Each mopping robot has two driven wheels that must grip a wet, smooth floor, so 200,000 tyres a year are needed, about 30 mm in outside diameter. The wheel's rim is 24 mm across and 8 mm wide, with a central ridge 0.7 mm high and 2 mm wide at its foot, cut by six evenly spaced notches 4.2 mm wide. A tyre normally carries 2.2 N and pulls about 1 N before it slips, but a hand on the robot can load it with 50 N. It has to go on without glue, and must neither creep round the rim nor walk off it when the wheel is dragged sideways.

Grip calls for a soft material, and going on without glue calls for a stretchy one. TPE gives both and is moulded like any thermoplastic, which suits 200,000 a year.

The inside is 23.3 mm across, 3% smaller than the rim, so the tyre holds by its own tension. As moulded it is 3.4 mm thick.

A groove inside matches the rim's ridge and keeps the tyre from walking off sideways. Six keys, 4 mm wide, bridge the groove and drop into the ridge's notches. They carry the drive, so a wet rim cannot let the tyre creep. The groove needs no moving mould part, since the soft tyre strips off its core.

Twenty-four cross grooves, about 0.55 mm deep, give water somewhere to go under the tread. The outer edges are rounded by 1 mm, which eases the sideways scrub when the wheels turn on the spot.

The part in build123d (millimetres):

```python
"""Tyre."""

from build123d import *

WHEEL_D = 30
WHEEL_W = 8
RIM_D = 24
TREADS = 24
RIDGE, TYRE_KEYS, TYRE_KEY_W = (2, 0.7), 6, 4
CUT = Mode.SUBTRACT


def turned(*points, rounds=()):
    """A body of revolution through (radius, height) points; rounds: (point's number, radius)."""
    with BuildPart() as body:
        with BuildSketch(Plane.XZ) as section:
            Polygon(*points, align=None)
            for k, radius in rounds:
                fillet(section.vertices().sort_by_distance((*points[k], 0))[0], radius)
        revolve(axis=Axis.Z)
    return body.part


w, r, half, high = WHEEL_W / 2, 0.97 * RIM_D / 2, RIDGE[0] / 2, RIDGE[1]  # stretched 3% onto the rim
with BuildPart() as tyre:
    add(turned((r, -w), (WHEEL_D / 2, -w), (WHEEL_D / 2, w), (r, w), (r, half), (r + high, half - 0.5), (r + high, 0.5 - half), (r, -half), rounds=[(1, 1), (2, 1)]))
    with PolarLocations(r + 1, TYRE_KEYS, 180 / TYRE_KEYS):
        Box(2, TYRE_KEY_W, RIDGE[0])
    with PolarLocations(WHEEL_D / 2 + 0.1, TREADS, 180 / TREADS):
        Cylinder(0.65, WHEEL_W + 2, mode=CUT)

result = tyre.part
```
